This is the grip along the lower edge of a door that swings upward. The door's pane is 248 mm wide and 3.175 mm thick, and ends 202 mm from the hinge axis. The grip may cover up to 6 mm of it.

Shut, the door comes to rest on two rubber bumpers, 4 mm across. They stand 121.5 mm either side of the middle and 200 mm from the axis, with their tops 1.5 mm below the pane's inner face. Two magnets, 4 x 2 mm, need a flat at that level, 105 mm either side and 200.2 mm out; they work the door switches. The door's recess is 251 mm wide, and its front wall stands 204 mm from the axis.

The hinge holds the door anywhere with 0.5 N m; the pane uses 0.22 N m. Fingers must get under the grip and lift with about 5 N. It is wiped with 70% ethanol. Quantity: 1,000 a year.

One section does every job here, so the handle is a sawn 6063-T6 extrusion, whose outline and bevels are milled.

A groove 3.575 mm high takes 5 mm of the pane's edge and leaves 0.2 mm on each face for adhesive. The outer face of its lower lip lies 1.5 mm below the pane, so it lands on the bumpers and carries the magnets.

The blade is 4 mm thick and leans 32° out from the pane. At the middle it is 28 mm long, so its tip stands 28 x sin 32° = 15 mm off the pane's plane and fingers fit beneath. A 1 mm bevel takes the sharp edge off the outer face; one of 2 mm would cut through the ends of the channel's upper lip. The underside's edge, which the fingers pull on, would be sharp if it were left square, so it is broken by 0.5 mm.

Friction hinges commonly vary by about 20%, and one that gives 0.4 N m leaves 0.18 N m for the handle. With a 7 mm blade the handle would pull with 0.13 kg x 9.81 x 0.21 m = 0.27 N m, and such a hinge would let the door, at 0.49 N m, sink when it is near level. With the 4 mm blade it pulls with 0.083 kg x 9.81 x 0.21 m = 0.17 N m, which makes 0.39 N m with the pane.

Only 0.01 N m is then left on such a hinge. So the blade also bows back to 20 mm at its ends: at 28 mm throughout, it would add about 0.02 N m, and the door, at 0.41 N m, would sink.

The model, in CadQuery:

```python
"""Handle.

The origin is the middle of the pane's lower edge, on its outer face, 202 mm from the hinge axis.
The blade's underside lies on z = 0; the pane rises toward +y, at 32 degrees to it.
"""

import math

import cadquery as cq

PANE_W = 248
PANE_T = 3.175
PANE_PLAY = 0.4
HANDLE_TILT, HANDLE_END, HANDLE_MID, HANDLE_T, HANDLE_BEVEL, HANDLE_LIP, HANDLE_GRIP = 32, 20, 28, 4, 1, 1.5, 5
HANDLE_BREAK = 0.5  # on the underside's edge, where the fingers pull


def handle_section():
    """A blade, and a channel that takes the pane's edge."""
    tilt, reach = math.radians(HANDLE_TILT), HANDLE_MID + 0.5
    tip = (
        HANDLE_GRIP * math.cos(tilt) - HANDLE_LIP * math.sin(tilt),
        HANDLE_GRIP * math.sin(tilt) + HANDLE_LIP * math.cos(tilt),
    )
    blade = (
        cq.Workplane("YZ")
        .polyline([(-reach, 0), (0, 0), tip, (-4, HANDLE_T), (-reach, HANDLE_T)])
        .close()
        .extrude(PANE_W, both=True)
    )
    pane = cq.Workplane("YZ").transformed(rotate=(0, 0, HANDLE_TILT))
    channel = (
        pane.moveTo((HANDLE_GRIP - HANDLE_LIP) / 2, -PANE_T / 2)
        .rect(HANDLE_GRIP + HANDLE_LIP, PANE_T + 2 * HANDLE_LIP)
        .extrude(PANE_W, both=True)
    )
    slot = (
        pane.moveTo(HANDLE_GRIP, -PANE_T / 2)
        .rect(2 * HANDLE_GRIP, PANE_T + PANE_PLAY)
        .extrude(PANE_W, both=True)
    )
    return blade.union(channel).cut(slot)


def handle_bow():
    w = PANE_W / 2
    return (
        cq.Workplane("XY")
        .moveTo(w, -HANDLE_END)
        .threePointArc((0, -HANDLE_MID), (-w, -HANDLE_END))
        .lineTo(-w, 10)
        .lineTo(w, 10)
        .close()
        .extrude(HANDLE_T)
        .edges("|Z")
        .edges("<Y")
        .fillet(6)
    )


def channel_room():
    """The channel hangs below the blade, and the broken edge stops short of it."""
    return cq.Workplane("XY", origin=(0, 3, -3)).box(PANE_W, 10, 8)


handle = (
    handle_bow()
    .faces(">Z")
    .edges("not >Y")
    .chamfer(HANDLE_BEVEL)
    .faces("<Z")
    .edges("not >Y")
    .chamfer(HANDLE_BREAK)
    .union(channel_room())
    .intersect(handle_section())
)

result = handle
```
